- This is the spine of a small robot's drive: it joins two motors, the gearbox walls, the main board and a deck post.
- Datum: its front end, and a centreline 7.5 mm above the board.
- Board below: two M3 screws, 4 and 15 mm from the front, with heads 5.7 mm across.
- Deck post on top: M3, 72.5 mm from the front, standing 15 mm above the board.
- Gearbox: M3 studs cross from side to side at 20.2 and 76.2 mm, 2.9 mm above the centreline.
- Motors: one on each side, rear faces 15 mm apart, axes at 31.9 mm and 1.3 mm up. Each has a rear boss 9.9 mm across and 2.3 mm high, with a flat toward the front, 8.9 mm across. Its stall torque of 6.7 mN m must be held here.
- Bending: 0.7 N m at the 15 mm screw.
- Dry rooms; 1,500 a year.

The motors' rear faces and the post's height both ask for 15 mm, so standard 15 × 15 × 1 mm square tube fits without machining its outside. It is sawn to 80 mm, then drilled and milled one wall at a time.

Each screw has a 3.2 mm hole in the wall that it clamps and a 6.5 mm opening opposite, which lets the head and key in. The second board screw's opening ends 0.45 mm short of the front stud, so the key passes it. The rear stud lies 1.05 mm over the deck post's opening and blocks the screw's head, though not the key, so that screw goes in before the stud.

The motor seats are D-shaped, 10.1 mm across with the flat at the front. They leave 0.2 mm of play on the boss's diameter and across its flat, and the flat stops the motor from turning. At the flat's ends the 1.5 mm corner radii clear a centred boss by only 0.01 mm; 0.05 mm farther back it has 0.05 mm all round. They cut only the side walls, so the section's second moment drops from 1,840 to about 1,620 mm⁴.

At the 15 mm screw, with both holes taken off, the stress is 700 × 8 / 1,350 = 4 MPa.

The model, in CadQuery:

```python
"""Centre tube. Along y from its front end."""

import math
import cadquery as cq

M3_CLEAR = 3.2
BOARD_T = 1.6


def polar(start, length, angle):
    return start[0] + length * math.cos(math.radians(angle)), start[1] + length * math.sin(math.radians(angle))


MAIN_Z = 14
MAIN_TOP = MAIN_Z + BOARD_T
TUBE, TUBE_WALL, TUBE_FRONT, TUBE_L = 15, 1, 55, 80  # square tube
TUBE_Z = MAIN_TOP + TUBE / 2
TUBE_SCREWS_Y, KEY_HOLE = (59, 70), 6.5  # ahead of the front stud, so that the key passes it
SPACERS_Y, SPACER_Z = (75.2, 131.2), 26
WHEEL_D = 44
MODULE = 0.5
SMALL_TEETH = 10
LARGE_TEETH = 50
CENTRES = MODULE * (SMALL_TEETH + LARGE_TEETH) / 2
TO_RED, TO_MOTOR = 150, 200  # the motor lies low enough for its rear boss to enter the tube
AXLE_AT = (114, WHEEL_D / 2)
RED_AT = polar(AXLE_AT, CENTRES, TO_RED)
MOTOR_AT = polar(RED_AT, CENTRES, TO_MOTOR)
CAP_BOSS_D = 9.9
CAP_BOSS_ACROSS = 8.9
SEAT_PLAY, SEAT_R = 0.2, 1.5
REAR_POST = (0, 127.5)


def motor_seat():
    """Takes the FA-130's rear boss, with the flat toward -y."""
    plane = cq.Workplane("YZ", origin=(-TUBE, 0, 0))
    flat = (
        plane.center(CAP_BOSS_D - CAP_BOSS_ACROSS, 0)
        .rect(CAP_BOSS_D + SEAT_PLAY, 2 * CAP_BOSS_D)
        .extrude(2 * TUBE)
    )
    return (
        cq.Workplane("YZ", origin=(-TUBE, 0, 0))
        .circle((CAP_BOSS_D + SEAT_PLAY) / 2)
        .extrude(2 * TUBE)
        .intersect(flat)
        .edges("|X and <Y")
        .fillet(SEAT_R)
    )


seat = motor_seat().translate((0, MOTOR_AT[0] - TUBE_FRONT, MOTOR_AT[1] - TUBE_Z))
spacer_holes = (
    cq.Workplane("YZ")
    .pushPoints([(y - TUBE_FRONT, SPACER_Z - TUBE_Z) for y in SPACERS_Y])
    .circle(M3_CLEAR / 2)
    .extrude(TUBE, both=True)
)
tube = (
    cq.Workplane("XZ")
    .rect(TUBE, TUBE)
    .rect(TUBE - 2 * TUBE_WALL, TUBE - 2 * TUBE_WALL)
    .extrude(-TUBE_L)
    .cut(spacer_holes)
    .cut(seat)
)
for y, key_side in [(y, 1) for y in TUBE_SCREWS_Y] + [(REAR_POST[1], -1)]:
    at = cq.Workplane("XY", origin=(0, y - TUBE_FRONT, 0))
    tube = tube.cut(at.circle(M3_CLEAR / 2).extrude(TUBE, both=True))
    tube = tube.cut(at.circle(KEY_HOLE / 2).extrude(key_side * TUBE))

result = tube
```
